- Carries the worm of a hand-driven dividing head. Turning the sleeve by hand swings the worm out of mesh.
- Housing: 44 mm H7 bore; its 68 mm outer face is the datum. The bore's axis lies 80 mm from the wheel's axis and 4 mm beside the wheel's middle plane, where the worm runs.
- Tip diameters: wheel 139 mm, worm 28 mm.
- Worm shaft: 20 mm journal. Its collar bears 99 mm inside the datum; a 20 × 35 × 10 mm thrust bearing seats 23 mm outside.
- Vernier ring: 50 mm bore, 10 mm wide, true to the worm, starting at that seat.
- Thrust: 890 N either way. An 8 mm cross pin, 9 mm inside and 20.5 mm off axis, holds the outward thrust.
- 21 mm inside: a radial locking screw, and a 6 mm stop screw 15 mm off axis, its tip 12 mm from the axis opposite the worm.
- 600 a year, oiled by hand through a 5 mm way that enters the housing's bore 41 mm inside the datum, opposite the worm.

The worm clears the wheel at 14 + 69.5 = 83.5 mm between axes, 3.5 mm more than in mesh. A bore 4 mm off centre puts the worm in the wheel's plane, and a quarter turn lifts it 4 mm, leaving 0.5 mm.

The sleeve is turned from C45 and bored in eccentric jaws. Its journal is hardened, so the locking screw raises no burr to jam the 0.04 mm play, then ground.

A 70 mm head takes the inward thrust on the housing's face. Right beside the head, the journal has an undercut 2 mm wide and 0.3 mm deep, in which the grinding wheel runs out. In a plain corner the wheel would leave a fillet, and with only 0.04 mm of play this could meet the edge of the housing's bore before the head seats. The undercut's own corner has a radius of 0.2 mm at most, so it stays below the journal. Outward thrust goes to the pin through a groove ground for 0.01 mm of float. The wall under this groove is 2.3 mm at its thinnest. The thrust bearing sits inside the vernier's 49.9 mm spigot, which saves length.

A slot with a flat floor rests on the stop screw in mesh. Its other stop comes at a quarter turn, where the lift is the full 4 mm. The user then locks the sleeve there.

The model, in OpenSCAD:

```openscad
// Eccentric sleeve. z runs outward along the housing bore's axis, from abreast of the wheel's axis;
// the datum, the housing's outer face, is at z = 145. The worm lies toward +x.

$fn = 96;

PLAY = 0.04;
SLIP = 0.1;
EDGE = 0.5;
CLOSE = 0.01;  // the play of a face that is ground to suit its measured mate
eps = 0.01;

OIL_WAY = 5;
OILER_X = 104;
ECCENTRIC = 4;
SLEEVE_D = 44;
SHAFT_D = 20;
HOUSING_X = 145;
LOCK_X = 124;
SLEEVE_X = 46;
RING_X = 168;
DIAL_X = 178;
SLEEVE_HEAD = 70;
SPIGOT_D = 50;
RACE_D = 35;
RACE_H = 10;
STOP_D = 6;
STOP_FLAT = 12;
STOP_W = STOP_D + 0.3;
KEEPER = [8, 40];
KEEPER_X = 136;
KEEPER_DROP = 20.5;
// diameter at the bottom, start, end
KEEPER_GROOVE = [
    2 * KEEPER_DROP - KEEPER[0] - 0.4,
    KEEPER_X - (KEEPER[0] + CLOSE) / 2 - CLOSE,
    KEEPER_X + KEEPER[0] / 2 + 0.3
];
UNDERCUT = [2, 0.3];  // width and depth, beside the head, where the grinding wheel runs out; corner radius 0.2 at most

// The outline (r, z) of the sleeve and its head, outer edges broken.
SLEEVE_R = (SLEEVE_D - PLAY) / 2;
HEAD_R = SLEEVE_HEAD / 2;
SLEEVE = [
    [0, SLEEVE_X],
    [SLEEVE_R - EDGE, SLEEVE_X],
    [SLEEVE_R, SLEEVE_X + EDGE],
    [SLEEVE_R, HOUSING_X - UNDERCUT[0]],
    [SLEEVE_R - UNDERCUT[1], HOUSING_X - UNDERCUT[0]],
    [SLEEVE_R - UNDERCUT[1], HOUSING_X],
    [HEAD_R - EDGE, HOUSING_X],
    [HEAD_R, HOUSING_X + EDGE],
    [HEAD_R, RING_X - EDGE],
    [HEAD_R - EDGE, RING_X],
    [0, RING_X]
];

module rod(d, z0, z1) {
    translate([0, 0, z0])
        cylinder(d = d, h = z1 - z0);
}

module groove(d, z0, z1) {
    rotate_extrude()
        translate([d / 2, z0])
            square([d / 2, z1 - z0]);
}

difference() {
    union() {
        difference() {
            rotate_extrude()
                polygon(SLEEVE);
            groove(KEEPER_GROOVE[0], KEEPER_GROOVE[1], KEEPER_GROOVE[2]);
        }
        translate([ECCENTRIC, 0, 0])
            rod(SPIGOT_D - SLIP, RING_X - 1, DIAL_X - 0.5);
    }

    // shaft bore and bearing race
    translate([ECCENTRIC, 0, 0]) {
        rod(SHAFT_D, SLEEVE_X - eps, DIAL_X);
        rod(RACE_D + 0.2, DIAL_X - RACE_H, DIAL_X);
    }

    // flat for the stop
    translate([-STOP_FLAT - SLEEVE_D, -SLEEVE_D / 2, LOCK_X - STOP_W / 2])
        cube([SLEEVE_D, SLEEVE_D, STOP_W]);

    // oil way
    translate([0, 0, OILER_X])
        rotate([0, -90, 0])
            rod(OIL_WAY, 0, SLEEVE_D);
}
```
